- 600 a year, two to a machine: keeps a sliding carriage from running off its rail when nothing else holds it. The stopping point must be adjustable.
- Datum: the rail's centreline on the back plate's front face. Distances run forward from the plate, up from the centreline, and along the rail from mid-stroke.
- Rail: 15 mm wide, stands 13.5 mm forward, runs to 77 mm.
- Carriage at end of stroke: flat edge at 63.5 mm, solid from 26.5 to 39 mm forward and 19 mm up and down.
- Guide block at end of stroke: screw heads reach 68.3 mm; a grease nipple 6 mm across, 18.5 mm forward, reaches 72 mm.
- Back plate offers a 4.5 mm hole for a screw from behind, 11.5 mm up, and a 3 mm dowel 11.5 mm down, both at 73 mm. The dowel stands out 7 mm.
- Push: up to 100 N.

The bracket has to stand across the rail's end and still let the grease nipple in. It is a fork, milled from S235 flat bar. The opening is 16 mm wide, 0.5 mm clear of the rail each side, and 27 mm deep, so the nipple enters it at full stroke.

At 8 mm thick it fills the space from 69 to 77 mm and clears the block's screw heads by 0.7 mm. Two M6 threads, 33 mm forward and 9 mm above and below centre, take stop screws that meet the solid part of the carriage and set the stopping point.

One 7 mm leg has an M4 thread in its foot and the other a 3 mm dowel hole, so a single screw holds the bracket without letting it turn. If the screwed leg took the whole 100 N, it would see 100 × 33/71.5 mm³ = 46 MPa beside its thread.

The model, in CadQuery:

```python
"""Stop bracket.

X runs forward from the back plate, Y up from the rail's centreline, Z along the rail.
Z = 0 is a side face of the bracket: 69 mm from mid-stroke, or -77 mm for the bracket at the other end.
"""

from math import radians, tan
import cadquery as cq

TAP_DRILL = {3: 2.5, 4: 3.3, 5: 4.2, 6: 5.0, 8: 6.8}
DRILL_POINT = 140
EDGE = 0.3  # broken edges, mouths of tapped and reamed holes
STOP_L, STOP_H, STOP_T, STOP_R = 39, 30, 8, 2
STOP_GAP, STOP_GAP_L, STOP_GAP_R = 16, 27, 3
STOP_SCREWS = [(33, 9), (33, -9)]
STOP_LEG = (STOP_H + STOP_GAP) / 4
STOP_THREAD, STOP_DRILL, STOP_DOWEL_DEPTH = 10, 13, 8


def blind(d, depth, drill_d, drill_depth):
    """A tapped or reamed hole from X = 0 forward, with the drilled hole beyond it."""
    r, core = d / 2, drill_d / 2
    point = core / tan(radians(DRILL_POINT / 2))
    return (
        cq.Workplane("XY")
        .polyline([
            (0, 0), (0, r + EDGE), (EDGE, r), (depth, r),
            (depth, core), (drill_depth, core), (drill_depth + point, 0),
        ])
        .close()
        .revolve(360, (0, 0, 0), (1, 0, 0))
    )


gap = (
    cq.Workplane("XY")
    .box(2 * STOP_GAP_L, STOP_GAP, STOP_T, centered=(True, True, False))
    .edges("|Z")
    .fillet(STOP_GAP_R)
)

result = (
    cq.Workplane("XY")
    .box(STOP_L, STOP_H, STOP_T, centered=(False, True, False))
    .edges("|Z and >X")
    .fillet(STOP_R)
    .cut(gap)
    .faces(">Z")
    .workplane(origin=(0, 0, 0))
    .pushPoints(STOP_SCREWS)
    .hole(6)
    .faces("|Z")
    .edges()
    .chamfer(EDGE)
    .cut(blind(4, STOP_THREAD, TAP_DRILL[4], STOP_DRILL).translate((0, STOP_LEG, STOP_T / 2)))
    .cut(blind(3, STOP_DOWEL_DEPTH, 2.8, STOP_DOWEL_DEPTH + 1).translate((0, -STOP_LEG, STOP_T / 2)))
)
```
